- Holds the shaft seal in the front of a motor. It is fitted after the rotor, from outside, because the bearing behind is pressed home through its empty seat.
- Datum: mounting face z = 0, z rearward, on the shaft axis.
- Aluminium shield: recess 36 mm to z = 1.8, then a 34 mm bore to z = 8.
- Seal: 20 × 30 × 5 mm, at z = 1.8 to 6.8, put in from behind.
- Shaft: 19.95 mm, 3000 rpm.
- A circlip, 27.6 mm across its lugs, turns with the shaft from z = 7.8.
- Nothing may stand in front of z = 0, where a machine plate lies.
- IP65; 0 to 100 °C. 20,000 a year. The front stays visible before mounting.

The carrier must stay tight in an aluminium shield from cold to 100 °C. Made of 6061 it expands with the shield, so a press fit of 0.06 mm on 34 mm holds without screws.

It is turned from tube. The outer seat and the 30 mm seal bore are cut in one chucking, which keeps the lip concentric with the shaft. A second cut finishes the visible face.

A flange of 35.8 mm stops against the recess floor and sets the depth. Its face lies 0.3 mm behind the mounting face, so the machine plate never touches it. An inward lip with a 22.5 mm throat backs the seal and clears the shaft by about 1.3 mm. The wall round the seal is 2 mm. The rear end stops at z = 7.3, 0.5 mm before the circlip.

CAD program (FreeCAD, mm):

```python
"""Seal carrier."""

import FreeCAD as App
import Part
from FreeCAD import Vector

LEAD_IN = 0.5
CARRIER_D, CARRIER_Z, THROAT_D = 36, 0.3, 22.5
CARRIER_SEAT, CARRIER_FIT, CARRIER_END = 34, 0.06, 7.3
SEAL, SEAL_Z = (20, 30, 5), 1.8                 # double-lip seal: bore, outside, width; its sprung lip faces outward


def section(corners):
    """Half of a round piece's section, through corners (diameter, z)."""
    points = [Vector(d / 2, 0, z) for d, z in corners]
    return Part.Face(Part.makePolygon(points + points[:1]))


def carrier_outside():
    seat = CARRIER_SEAT + CARRIER_FIT
    return [(seat - 0.6, CARRIER_END), (seat, CARRIER_END - 0.8), (seat, SEAL_Z), (CARRIER_D - 0.2, SEAL_Z), (CARRIER_D - 0.2, CARRIER_Z)]


def carrier_bore():
    return [(SEAL[1] + 2 * LEAD_IN, CARRIER_END), (SEAL[1], CARRIER_END - 1), (SEAL[1], SEAL_Z), (THROAT_D, SEAL_Z), (THROAT_D, CARRIER_Z)]


carrier = section([*carrier_outside(), *reversed(carrier_bore())]).revolve(Vector(0, 0, 0), Vector(0, 0, 1), 360)

result = carrier
Part.show(result)
```
